This is the column that brings a battery cell's current, up to 800 A for a moment, from a cast connecting bar in the acid to a cable terminal above the lid, and can slide up 11.7 mm as the plates grow. All levels are below its flat top: a copper terminal insert, 15 mm across with a 13 mm waist from 29 to 32 mm, fills the centre down to 48 mm; a guide hole of 20.8 mm surrounds the column at 8 to 10.4 mm; a plastic sealing sleeve, 28 mm outside, is moulded on from 33 to 65.5 mm; and the bar, 34 mm wide, has its top face at 86.5 mm, with plate lugs ending 8 mm under that face. Cable screws are tightened to 12 N m, which must reach the bar without the column turning; the foundry has no lead, and 40,000 columns are wanted a year.

Current, torque and a sliding seal set the shape. The post is gravity cast in brass CC754S, which this foundry can pour, round the copper insert. In acid it would have to be lead, so the brass post is for dry trials.

The top is 20 mm across, with 0.4 mm play a side in its guide. From 38.5 mm down the shank is 24 mm, and the insert's last 9.5 mm sits in it, so torque passes into the thicker metal. Three ring grooves, 1 mm deep, key the sleeve and lengthen the path for creeping acid. They leave 22 mm, or 380 mm²: 800 A / 380 mm² = 2.1 A/mm².

The foot is a 48 x 28 mm slot shape, so it can't turn in the bar, and its 15° dovetail resists pull. It sinks 5 mm, which leaves 3 mm of metal over the lugs. The mould is filled through the foot, the thickest place, where the bar hides the scar.

The part in FreeCAD (millimetres):

```python
"""Post."""

import FreeCAD as App
import Part
from FreeCAD import Vector
from math import radians, tan

PLATE_Z = 20
PLATE_H = 234
GROWTH_ROOM = 24  # between plates and straps, a tenth of a positive's height
POST_D, POST_TOP = 20, 378.5
STRAP_H = 14
SHANK_D, SHOULDER_Z, GROOVE_W, GROOVE_DEPTH, GROOVE_PITCH = 24, 340, 3, 1, 6.5
KEY_L, KEY_W, KEY_H, KEY_DIP, KEY_FLARE = 48, 28, 6, 5, 15  # the post's dovetail foot, which stands proud of the strap
INSERT_D, INSERT_H, INSERT_GROOVE_Z = 15, 48, -32
SLEEVE_Z = 313
STRAP_Z = PLATE_Z + PLATE_H + GROWTH_ROOM
POST_Z = STRAP_Z + STRAP_H - KEY_DIP


def lean(height, angle):
    """How far a drafted wall moves in over its height."""
    return abs(height) * tan(radians(angle))


def insert_blank():
    """The terminal insert's outside, knurled against turning and grooved against pulling out"""
    blank = Part.makeCylinder(INSERT_D / 2, INSERT_H, Vector(0, 0, -INSERT_H))
    groove_at = Vector(0, 0, INSERT_GROOVE_Z)
    groove = Part.makeCylinder(INSERT_D / 2, GROOVE_W, groove_at)
    core = Part.makeCylinder(INSERT_D / 2 - GROOVE_DEPTH, GROOVE_W, groove_at)
    return blank.cut(groove.cut(core))


def key_foot(z):
    """The dovetail foot, a slot that narrows upward from z."""
    x = (KEY_L - KEY_W) / 2
    r = KEY_W / 2
    top_r = r - lean(KEY_H, KEY_FLARE)
    section = Part.makePolygon([
        Vector(-x, -r, z),
        Vector(-x, r, z),
        Vector(-x, top_r, z + KEY_H),
        Vector(-x, -top_r, z + KEY_H),
        Vector(-x, -r, z),
    ])
    middle = Part.Face(section).extrude(Vector(2 * x, 0, 0))
    ends = []
    for end_x, turn in ((x, -90), (-x, 90)):
        centre = Vector(end_x, 0, z)
        end = Part.makeCone(r, top_r, KEY_H, centre, Vector(0, 0, 1), 180)
        ends.append(end.rotated(centre, Vector(0, 0, 1), turn))
    return middle.multiFuse(ends).removeSplitter()


def post_blank():
    """The post's outside, from its top down; ring grooves key the sleeve and lengthen the acid's creep path."""
    shoulder_z, foot_z = SHOULDER_Z - POST_TOP, POST_Z - POST_TOP
    neck_z = shoulder_z + GROOVE_W
    neck = Part.makeCylinder(POST_D / 2, -neck_z, Vector(0, 0, neck_z))
    shoulder = Part.makeCone(SHANK_D / 2, POST_D / 2, GROOVE_W, Vector(0, 0, shoulder_z))
    shank = Part.makeCylinder(SHANK_D / 2, shoulder_z - foot_z, Vector(0, 0, foot_z))  # thicker shank, into which the insert leads the bolt's torque
    foot = key_foot(foot_z)  # the foot keys it in the strap against the bolt's torque and the cable's pull
    blank = shank.multiFuse([shoulder, neck, foot]).removeSplitter()
    for i in (1, 2, 3):
        z = SLEEVE_Z - POST_TOP + i * GROOVE_PITCH - GROOVE_W / 2
        blank = blank.cut(Part.makeTorus(SHANK_D / 2 + GROOVE_DEPTH, 2 * GROOVE_DEPTH, Vector(0, 0, z)))
    return blank


result = post_blank().cut(insert_blank()).removeSplitter()
Part.show(result)
```
